The outer half shell of a toy robot's right foot. Heights are from the floor, lengths from the ankle, widths from the seam.
- Ankle: a 3 mm steel pin, 30 high, crossing the foot. The leg's faces stand 17.6 out.
- Gear case with the drive wheels: from 32.5 behind to 22.8 ahead, underside 1.25 high, up to 17.6 out. Pegs 2.6 across, 10 high, at 27.5 behind and 25.5 ahead, end 15 out.
- Front roller: 10 across, reaching 8.75 out, on a 2 mm axle 30 ahead and 5 high; the axle ends 15 out.
- The inner half's 5 mm post, 15.5 behind and 32 high, ends 1.6 past the seam. A link's eye on it starts 3 before the seam and can load it with 180 N.
- 2.3 mm screws come from the inner half: 35.4 ahead, 12.2 high; 34.2 behind, 22.4 high.
- Two 0.9 mm wires enter from above, 5.8 behind.
- The heel must catch a backward tip.
- 100,000 a year.

Most of what the foot holds crosses the seam, so this half is mainly a set of seats on one ABS moulding with 1.6 mm walls.

The ankle boss is about 7 mm across and ends 17.4 mm out, 0.2 short of the leg. Two bosses take the gear case's pegs, and a third takes the axle and stops the roller with 0.15 mm of play. The sole is cut away under case and roller; the case's own floor fills its part of the opening.

The post would be a cantilever if it ended free. A socket, 7.4 mm across with a 5.15 mm bore, therefore stands 2.8 mm past the seam and supports its tip. It leaves 0.2 mm to the link's eye.

A notch in the ankle's tower lets the wires in. Half of a ramped skid, 2.5 mm wide here, comes down to 1.25 mm above the floor at the heel. Both screw bosses end in spigots that locate the inner half.

The model, in CadQuery:

```python
"""Right foot outer. X runs forward from the ankle, Y up from the floor and Z outward from the seam."""

import math
import cadquery as cq

WALL = 1.6
DRAFT = 1.5
BORE_DRAFT = 0.6
LINE_W, LINE_DEPTH = 0.8, 0.4
PILOT_D, BOSS_D = 1.8, 4.6
SPIGOT_H = 1.0
FOOT_X = 32.5
ANKLE_Z = 30
LINK_Y = -15.5
LINK_RISE = 2
LINK_POST_D = 5
LINK_X1 = 29.5
ANKLE_PIN_D = 3
ANKLE_BOSS_D = 6.6
ANKLE_BOSS_X = 17.4
FOOT = [(0, -40, 41.4, 20.4), (5, -42, 42.4, 21.2), (9, -42.6, 41.6, 21.3), (15, -42, 38.4, 21.2), (21, -39.4, 33, 20.2),
        (26, -35.2, 27, 17.6), (30, -29, 20.4, 13.8), (33, -19, 10, 7)]
FOOT_FULL = (3.4, 2.7)
SOLE_Z = 2
SOLE = [(-49, 15.6), (-35.6, SOLE_Z), (39, SOLE_Z), (48, 6), (48, 32.4), (-49, 32.4)]
SKID, SKID_W = [(-38.2, 5), (-35, 1.25), (-33.4, 1.25), (-33.1, 5)], 5  # a ramp under the heel: it catches the robot before it tips back
FOOT_BAND_H = 0.6
FOOT_BAND = [(-50, -3), (50, -3), (50, 18.6), (26.4, 18.6), (23, 15.8), (-26.6, 15.4), (-36.4, 26.4), (-50, 27)]
SOLE_RIM, SOLE_NOTCH = [(5, -3), (50, -3), (50, 6.6), (5, 6)], [(-30, 1), (-27, 1), (-23.4, 5.6), (-25.4, 6.2)]
FOOT_LINES = [[(2, 12), (3.5, 10), (24, 10.8), (27, 13.4), (39.6, 13)], [(-41.6, 21), (-25, 7.4)]]
INSTEP_LINES = [[(-23.4, 17.6), (-20.4, 19.4), (-9, 20)], [(8, 20.6), (16, 19.6), (22, 18)]]
FOOT_SCREWS = [(35.4, 12.2), (-34.2, 22.4)]
TOWER, TOWER_W = [(-19.8, 24), (-19.8, 35.4), (-17.2, 37.6), (3, 37.6), (6, 34.6), (6, 24)], 6  # the ankle, inside the shin
MODULE = 0.5
PINION_TEETH = 8
WHEEL_TEETH = 24
CENTRES = MODULE * (PINION_TEETH + WHEEL_TEETH) / 2
SHAFT_D = 2
IDLER_AXLE_L = 30
TYRE_D = 20
TYRE_ROOM = 0.6
IDLER_D = 10
IDLER_W = 4
IDLER_X = 4.5
IDLER_Y = 30
AXLE_Y, AXLE_Z = -20.5, TYRE_D / 2
MOTOR_Y = AXLE_Y + 4 * CENTRES
CASE_WALL = 1.15
CASE_X = 17.6
CASE_REAR_X = 11.6
CASE_STEP_Y = -12.6
CASE_PEGS, CASE_PEG_D, CASE_PEG_X = (-27.5, 25.5), 2.6, 15


def lean(degrees):
    return math.tan(math.radians(degrees))


def running(steps):
    """The running total of the steps, from 0."""
    total = [0]
    for step in steps:
        total.append(total[-1] + step)
    return total


def evenly(rows, count):
    """Rows at even steps, on curves that pass through the given ones and never overshoot them."""
    steps = [math.hypot(b[0] - a[0], max(abs(q - p) for p, q in zip(a[1:], b[1:]))) for a, b in zip(rows, rows[1:])]
    rates = [[(q - p) / h for p, q in zip(a, b)] for a, b, h in zip(rows, rows[1:], steps)]
    slopes = [rates[0], *([2 * p * q / (p + q) if p * q > 0 else 0 for p, q in zip(a, b)] for a, b in zip(rates, rates[1:])), rates[-1]]
    starts, out = running(steps), []
    for i in range(count):
        s = starts[-1] * i / (count - 1)
        k = min(sum(start <= s for start in starts), len(steps)) - 1
        t, h = (s - starts[k]) / steps[k], steps[k]
        out.append([(1 + 2 * t) * (1 - t) ** 2 * a + t * (1 - t) ** 2 * h * p + t * t * (3 - 2 * t) * b + t * t * (t - 1) * h * q
                    for a, b, p, q in zip(rows[k], rows[k + 1], slopes[k], slopes[k + 1])])
    return out


def arch(place, a, b, depth, full, spans):
    """Points over a superellipse from a to b, which leans in from the parting for draft."""
    fine, half = [], (b - a) / 2
    for k in range(201):
        across, rise = -math.cos(k * math.pi / 200), math.sin(k * math.pi / 200) * (k < 200)
        power = 2 / full[across > 0]
        rise **= power
        reach = half - min(lean(2) * depth, half / 2) * rise
        fine.append(cq.Vector(a + half + reach * math.copysign(abs(across) ** power, across), place, depth * rise))
    run = running(math.hypot((q.x - p.x) / half, (q.z - p.z) / depth) for p, q in zip(fine, fine[1:]))
    out = [fine[0]]
    for k in range(1, spans):
        s = run[-1] * k / spans
        i = sum(r <= s for r in run) - 1
        out.append(fine[i] + (fine[i + 1] - fine[i]) * ((s - run[i]) / (run[i + 1] - run[i])))
    return [*out, fine[-1]]


def closed(faces):
    """The solid inside the faces."""
    return cq.Solid.makeSolid(cq.Shell.makeShell(faces)).fix()


def flat(edges):
    return cq.Face.makeFromWires(cq.Wire.assembleEdges(edges))


def body(grow=0.0, count=14, spans=10):
    """One half of the sculpted foot, standing on the parting plane; grow moves its surface out, or in for the room."""
    grid = [arch(*row, FOOT_FULL, spans) for row in evenly(FOOT, count)]
    up, curves = cq.Vector(0, 0, 1), []
    for i, row in enumerate(grid):
        points, outs = [], []
        for j, p in enumerate(row):
            if j in (0, spans):
                over = cq.Vector(0, 0, 1 if j == 0 else -1)
            else:
                over = (row[j + 1] - p).normalized() + (p - row[j - 1]).normalized()
            outs.append(over.cross(grid[min(i + 1, count - 1)][j] - grid[max(i - 1, 0)][j]).normalized())
            points.append(p + outs[-1] * grow)
        if i in (0, count - 1):
            level = sum(q.y for q in points) / len(points)
            points = [cq.Vector(p.x, level, p.z) for p in points]
            outs = [cq.Vector(o.x, 0, 0) for o in outs]
        ways = [(up - outs[0] * lean(2)) * (points[1] - points[0]).Length, (outs[-1] * lean(2) - up) * (points[-1] - points[-2]).Length]
        curves.append(cq.Edge.makeSpline(points, tangents=ways, parameters=list(range(spans + 1)), scale=False))
    loft = cq.Solid.makeLoft([cq.Wire.assembleEdges([c]) for c in curves])
    surface = next(f for f in loft.Faces() if f.geomType() == "BSPLINE")
    edges = sorted(surface.Edges(), key=lambda e: e.positionAt(0.5).z)
    chords = [cq.Edge.makeLine(e.startPoint(), e.endPoint()) for e in edges[2:]]
    return closed([surface, flat([*edges[:2], *chords]), *(flat([e, c]) for e, c in zip(edges[2:], chords))])


def inset(outline, by):
    """The outline moved inward."""
    corners = [cq.Vector(*p) for p in outline]
    turn = math.copysign(1, sum(a.x * b.y - b.x * a.y for a, b in zip(corners, corners[1:] + corners[:1])))
    out = []
    for k, p in enumerate(corners):
        a, b = (cq.Vector(-d.y, d.x).normalized() * turn for d in (p - corners[k - 1], corners[(k + 1) % len(corners)] - p))
        q = p + (a + b) * (by / (1 + a.dot(b)))
        out.append((q.x, q.y))
    return out


def wire(outline, z):
    return cq.Wire.makePolygon([cq.Vector(x, y, z) for x, y in outline], close=True)


def prism(outline, z0, z1, draft=DRAFT, at=None):
    """An outline drawn from z0 to z1, true to size at one height. Positive draft narrows it upward."""
    at = z0 if at is None else at
    return cq.Solid.makeLoft([wire(inset(outline, (z - at) * lean(draft)), z) for z in (z0, z1)], True)


def rect(x0, x1, y0, y1):
    return [(x0, y0), (x1, y0), (x1, y1), (x0, y1)]


def strip(line, width):
    """The outline of a band along a line."""
    sides, points = ([], []), [cq.Vector(*p) for p in line]
    for k, p in enumerate(points):
        ways = [d.normalized() for d in (p - points[max(k - 1, 0)], points[min(k + 1, len(points) - 1)] - p) if d.Length]
        a, b = (cq.Vector(-d.y, d.x) for d in (ways[0], ways[-1]))
        for edge, s in zip(sides, (1, -1)):
            edge.append((p + (a + b) * (s * width / 2 / (1 + a.dot(b)))).toTuple()[:2])
    return sides[0] + sides[1][::-1]


def peg(at, d, z0, z1, draft=BORE_DRAFT):
    """A round pin, d across at z0. Positive draft narrows it toward z1."""
    h = abs(z1 - z0)
    return cq.Solid.makeCone(d / 2, d / 2 - h * lean(draft), h, cq.Vector(*at, z0), cq.Vector(0, 0, math.copysign(1, z1 - z0)))


def within(solid, outline, draft=DRAFT):
    """What lies inside the outline, with draft on the cut faces."""
    return solid.intersect(prism(outline, -2, 41, draft, 0))


def engraving(level, *outlines):
    """What is cut away to sink the outlines down to that level above the foot."""
    form = body(level)
    return [prism(o, 0.5, 40, 0).cut(form) for o in outlines]


def depth_at(solid, at):
    """How high a solid stands there; beside it, a place below the parting."""
    line = cq.Edge.makeLine(cq.Vector(*at, -5), cq.Vector(*at, 60))
    return max((v.Z for v in line.intersect(solid).Vertices()), default=-2)


def bevelled(outline, lower, upper):
    """An outline drawn through the foot, with sides that slope between two rings; each is (how far inside the outline, how far above the foot)."""
    slope, rings = math.copysign(0.3, upper[0] - lower[0]), [[], [], [], []]
    outlines = [inset(outline, by) for by in (lower[0] - slope, lower[0], upper[0], upper[0] + slope)]
    forms = body(lower[1]), body(upper[1])
    for n in range(len(outline)):
        sides = [(cq.Vector(*o[n - 1]), cq.Vector(*o[n])) for o in outlines]
        count, rows = max(round((sides[1][1] - sides[1][0]).Length / 1.5), 3), []
        for k in range(count + 1):
            foot, low, high, top = (a + (b - a) * (k / count) for a, b in sides)
            low, high = (p + cq.Vector(0, 0, depth_at(form, (p.x, p.y))) for p, form in zip((low, high), forms))
            past = (high - low) * min(0.4, 0.2 / abs(upper[0] - lower[0]))
            rows.append((foot + cq.Vector(0, 0, -9), low - past, high + past, top + cq.Vector(0, 0, 44)))
        for ring, points in zip(rings, zip(*rows)):
            ring.append(cq.Edge.makeSpline(list(points), parameters=list(range(count + 1))))
    faces = [cq.Face.makeRuledSurface(a, b) for below, above in zip(rings, rings[1:]) for a, b in zip(below, above)]
    return closed([*faces, flat(rings[0]), flat(rings[-1])])


def panel(height, outline, on=0.0):
    """A raised panel with bevelled edges, which stands on the foot or on a level above it."""
    return body(height).intersect(bevelled(outline, (0, on), (height - on, height)))


def foot_skin():
    shoe = body().cut(*engraving(-LINE_DEPTH, *(strip(line, LINE_W) for line in INSTEP_LINES))).clean()
    shoe = shoe.fuse(panel(FOOT_BAND_H, FOOT_BAND)).clean()
    shoe = shoe.cut(*engraving(FOOT_BAND_H - LINE_DEPTH, SOLE_NOTCH, *(strip(line, LINE_W) for line in FOOT_LINES))).clean()
    shoe = shoe.fuse(panel(FOOT_BAND_H + 0.5, SOLE_RIM, on=FOOT_BAND_H)).clean()

    skin = within(shoe, SOLE, draft=1)
    skin = skin.fuse(prism(TOWER, 0, TOWER_W), prism(SKID, 0, SKID_W / 2)).clean()
    return skin.fuse(peg((0, ANKLE_Z), ANKLE_BOSS_D + 0.4, 2, ANKLE_BOSS_X, BORE_DRAFT)).clean()


def foot_room():
    room = within(body(-WALL), inset(SOLE, WALL), draft=1)
    return room.fuse(prism(inset(TOWER, WALL), 0, TOWER_W - 1.4)).clean()


def make_right_foot_outer():
    skin = foot_skin()
    ankle, eye, idler = (0, ANKLE_Z), (LINK_Y, ANKLE_Z + LINK_RISE), (IDLER_Y, IDLER_D / 2)
    near = FOOT_X - LINK_X1 - 0.2
    inside = [peg(ankle, ANKLE_BOSS_D, TOWER_W - 1.5, 40, -BORE_DRAFT), peg(idler, SHAFT_D + 2.6, IDLER_X + IDLER_W + 0.4, 40, -1)]
    pins = [peg(idler, SHAFT_D + 0.25, IDLER_X + IDLER_W, IDLER_AXLE_L / 2 + 0.3, BORE_DRAFT)]
    for y in CASE_PEGS:
        inside.append(peg((y, AXLE_Z), CASE_PEG_D + 2.2, CASE_REAR_X + 0.15, 40, -1))
        pins.append(peg((y, AXLE_Z), CASE_PEG_D + 0.15, CASE_REAR_X - 0.3, CASE_PEG_X + 0.4, BORE_DRAFT))

    # the gear tray and the idlers come through the sole
    for y0, y1, x in ((AXLE_Y - TYRE_D / 2 - TYRE_ROOM - CASE_WALL - 0.5, CASE_STEP_Y + 1, CASE_REAR_X + 0.2), (CASE_STEP_Y - 0.4, MOTOR_Y + 10.4, CASE_X + 0.2),
                      (MOTOR_Y + 9, IDLER_Y + IDLER_D / 2 + 0.4, IDLER_X + IDLER_W + 0.3)):
        pins.append(prism(rect(y0, y1, 0.5, SOLE_Z + WALL + 0.9 + x / 100), 0, x, BORE_DRAFT))
    outside = peg(ankle, ANKLE_PIN_D + 0.1, TOWER_W - 2, ANKLE_BOSS_X + 0.5, -BORE_DRAFT)
    inside.append(peg(eye, LINK_POST_D + 2.6, -1, 40, -1))
    pins += [peg(eye, LINK_POST_D + 0.15, -near - 0.5, 2, BORE_DRAFT), prism(rect(-8, -3.6, 34, 39), 0, 2.6)]
    posts = [peg(eye, LINK_POST_D + 2.4, 0.3, -near, 1)]

    # pilot bosses with a locating spigot
    for x, y in FOOT_SCREWS:
        inside.append(peg((x, y), BOSS_D, -1, 40, -BORE_DRAFT))
        posts.append(peg((x, y), BOSS_D - 0.1, 0.2, -SPIGOT_H, DRAFT))
        around = [(x + 1.6, y), (x, y + 1.6), (x - 1.6, y), (x, y - 1.6)]
        deep = min(min(depth_at(skin, at) for at in around) - 1.3, 15)
        pins.append(peg((x, y), PILOT_D + 0.05, -SPIGOT_H - 0.5, round(deep, 1)))

    hollow = foot_room().cut(*inside)
    shell = skin.cut(hollow).clean()
    shell = shell.fuse(*posts).clean()
    return shell.cut(*pins).clean().cut(outside).clean()


result = cq.Workplane(obj=make_right_foot_outer())
```
